Six screw caps close the valve bores of each pump, so we need 30,000 a year. Depths are from the brass face that the cap tightens against.

The bore begins with a recess 38.4 mm wide and 4.2 mm deep, meant for a seal, and goes on as an M36 x 1.5 thread down to 21 mm. The cap's end must stand 21.3 mm deep, where it holds the valve down. Neighbouring caps are 56 mm apart, centre to centre. Fitters use a 36 mm ring spanner or socket, again and again over the pump's life.

Inside is water at 82 bar and up to 60 °C, with a test at 123 bar; outside is spray. The cap should not seize in the brass or corrode with it.

At the test, 12.3 × π/4 × 38.4² = 14.2 kN pushes the cap out. It has 12 mm of full thread; counting half that length as metal, the shear is 14,200 / (π × 34.5 × 6) = 22 MPa. Brass carries that and matches its housing, so I use CW617N.

The flange is 54 mm across, which leaves 2 mm to the next cap, and 5 mm thick. Turned from bar of that size, more than half would become chips. At 30,000 a year I forge the head hot and turn only the shank and the seal face.

The hexagon is 35.9 mm at its root with 1 degree of draft, so a 36 mm spanner always goes on. A 15 mm deep recess saves brass in the head and ends 3 mm above the joint. Under the flange, a 33.6 mm neck serves both as thread relief and as the seat of a 33 x 3 mm O-ring, squeezed 20%.

CAD program (CadQuery, mm):

```python
"""Valve cap."""

import math
import cadquery as cq

CAP_D, CAP_FLANGE, CAP_H, RECESS_HEX, RECESS_DEPTH = 54, 5, 18, 20, 15
CAP_HEX, HEX_DRAFT = 35.9, 1  # at its root, for a 36 spanner (ISO 4759-1: 36 at most)
CAP_SHANK = [(16.8, 0), (16.8, -4.2), (18, -5.4), (18, -17.5), (16.5, -19), (16.5, -20.8), (16, -21.3)]  # r, z


def slope(degrees):
    return math.tan(math.radians(degrees))


def turned(outline):
    """An outline of r, z revolved about z."""
    return cq.Workplane("XZ").polyline(outline).close().revolve(360, (0, 0, 0), (0, 1, 0))


def post(d, height, draft):
    """A drafted boss that is d across at its top, z = 0, and reaches down by height."""
    return turned([(0, 0), (d / 2, 0), (d / 2 + height * slope(draft), -height), (0, -height)])


def rounded_hexagon(across_flats, radius):
    """A hexagon with flats towards +x and -x and rounded corners."""
    r = across_flats / 2 / math.cos(math.radians(30))
    corners = [(r * math.cos(math.radians(a)), r * math.sin(math.radians(a))) for a in range(30, 390, 60)]
    return cq.Sketch().polygon([*corners, corners[0]]).vertices().fillet(radius).reset()


def edges_at(z, reach):
    """Selects the edges that lie at height z, within reach of the axis."""
    return cq.selectors.BoxSelector((-reach, -reach, z - 0.1), (reach, reach, z + 0.1), boundingbox=True)


def valve_cap_head():
    """The forged head: flange, hexagon and recess."""
    flange = post(CAP_D - 0.5, CAP_FLANGE, 3).translate((0, 0, CAP_FLANGE)).edges(">Z").fillet(1.2)
    hexagon = (
        cq.Workplane("XY", origin=(0, 0, CAP_FLANGE))
        .placeSketch(rounded_hexagon(CAP_HEX, 1.5))
        .extrude(CAP_H - CAP_FLANGE, taper=HEX_DRAFT)
        .intersect(post(CAP_HEX - 1, CAP_H, 60).translate((0, 0, CAP_H)))
    )
    head = flange.union(hexagon).edges(edges_at(CAP_FLANGE, 22)).fillet(1.2)
    head = (
        head.copyWorkplane(cq.Workplane("XY", origin=(0, 0, CAP_H)))
        .placeSketch(rounded_hexagon(RECESS_HEX, 2.8))
        .cutBlind(-RECESS_DEPTH, taper=5)
    )
    head = head.edges(edges_at(CAP_H - RECESS_DEPTH, RECESS_HEX / 2 + 2)).fillet(1.2)
    return head.union(post(10, 1, 20).translate((0, 0, CAP_H - RECESS_DEPTH + 0.5)))


result = valve_cap_head().union(turned([(0, 0), *CAP_SHANK, (0, CAP_SHANK[-1][1])]))
```
